This cup hangs under a window in a drone's top hatch and holds the socket of the arming plug, which a finger pulls out by a loop. Datum: the middle of the window, on the flat seat under the hatch.

- Window: 24 mm wide, 62 mm long. The seat round it is 41 × 69 mm.
- Four 2.2 mm tapping screws come down through the hatch on a 33 × 44 mm pattern.
- Socket: 16 × 8 mm, 14 mm long. The plug and its loop reach 41.5 mm from the socket's mouth, and must draw back 6.5 mm before they lift out.
- On the ground the hatch slopes 4.6° down towards the tail.
- Rain enters the window. It must not stand in the socket or reach the electronics below. A drain hose fits a 5 mm nipple.
- Room: 30 mm below the seat.
- 20 a year, outdoors.

Rain will get in, so the socket must not hold it. I lay the socket on its side in the front wall, with its mouth facing the tail, which is downhill. Its opening starts nearly 3 mm above the floor. The floor drains through a 2.5 mm bore at the low rear end, into a nipple 5 mm across and 5 mm long. The socket goes right through the wall, so it is a type with a sealed back. Silicone seals it in its seat, and the flange to the hatch.

The mouth lies 19 mm ahead of the window's middle. With 41.5 mm of plug and loop and 6.5 mm of draw, the loop still clears the rear wall by about 2 mm.

A cup with a side socket, a nipple and four screw bosses suits sintered PA12, which needs no mould. Side walls and flange are 1.5 mm and the floor is 3 mm. The front wall is 7.5 mm thick, to give the socket a long bonded seat. The bosses have 1.7 mm pilot holes.

The model, in CadQuery:

```python
"""Arming well. The black cup under the hatch's window. The arming socket lies in its front wall, above the floor, which drains at the low end.

The origin is 4 mm below the seat under the hatch; y runs to the nose and z up."""

import cadquery as cq

RIB = 1.5
SEAT = 0.15
XT60_WIDTH = 16
XT60_HEIGHT = 8
XT60_NOSE = 6
XT60_LENGTH = 14
WINDOW = (24, 62)
WELL_SCREWS = (33, 44)
WELL_TOP = 4
WELL_FLOOR = -10
ARMING_MOUTH = (19, -3)  # y and height in the well: the socket lies with its mouth downhill, and holds no rain
DRAIN = (5, 2.5, 5)
DRAIN_Y = -28
PILOT = 1.7  # for a 2.2 tapping screw


def corners(across, along):
    return [(i * across / 2, j * along / 2) for j in (-1, 1) for i in (-1, 1)]


def block(x0, x1, y0, y1, z0, z1):
    low = (min(x0, x1), min(y0, y1), min(z0, z1))
    return cq.Workplane("XY", origin=low).box(abs(x1 - x0), abs(y1 - y0), abs(z1 - z0), centered=False)


top = cq.Workplane("XY", origin=(0, 0, WELL_TOP))
floor = cq.Workplane("XY", origin=(0, 0, WELL_FLOOR))

flange = top.rect(WELL_SCREWS[0] + 6, WINDOW[1] + 5).extrude(-RIB).edges("|Z").fillet(3)
cup = (
    top.rect(WINDOW[0] + 2 * RIB, WINDOW[1] + 2 * RIB)
    .extrude(WELL_FLOOR - WELL_TOP - 3)
    .edges("|Z")
    .fillet(RIB)
)
posts = top.pushPoints(corners(*WELL_SCREWS)).circle(2.8).extrude(-6)
pocket = top.rect(*WINDOW).extrude(WELL_FLOOR - WELL_TOP)
front = block(-WINDOW[0] / 2, WINDOW[0] / 2, ARMING_MOUTH[0] + XT60_NOSE, WINDOW[1] / 2, WELL_FLOOR, WELL_TOP)
# XT60 socket
socket = (
    cq.Workplane("XZ", origin=(0, *ARMING_MOUTH))
    .rect(XT60_WIDTH + 2 * SEAT, XT60_HEIGHT + 2 * SEAT)
    .extrude(-2 * XT60_LENGTH)
)
drain = cq.Workplane("XY", origin=(0, DRAIN_Y, WELL_FLOOR - 3)).circle(DRAIN[0] / 2).extrude(-DRAIN[2])

well = flange.union(cup).union(posts).cut(pocket).union(front).cut(socket).union(drain)
well = well.copyWorkplane(floor).pushPoints([(0, DRAIN_Y)]).hole(DRAIN[1])
well = well.copyWorkplane(top).pushPoints(corners(*WELL_SCREWS)).hole(PILOT, 7)

result = well
```
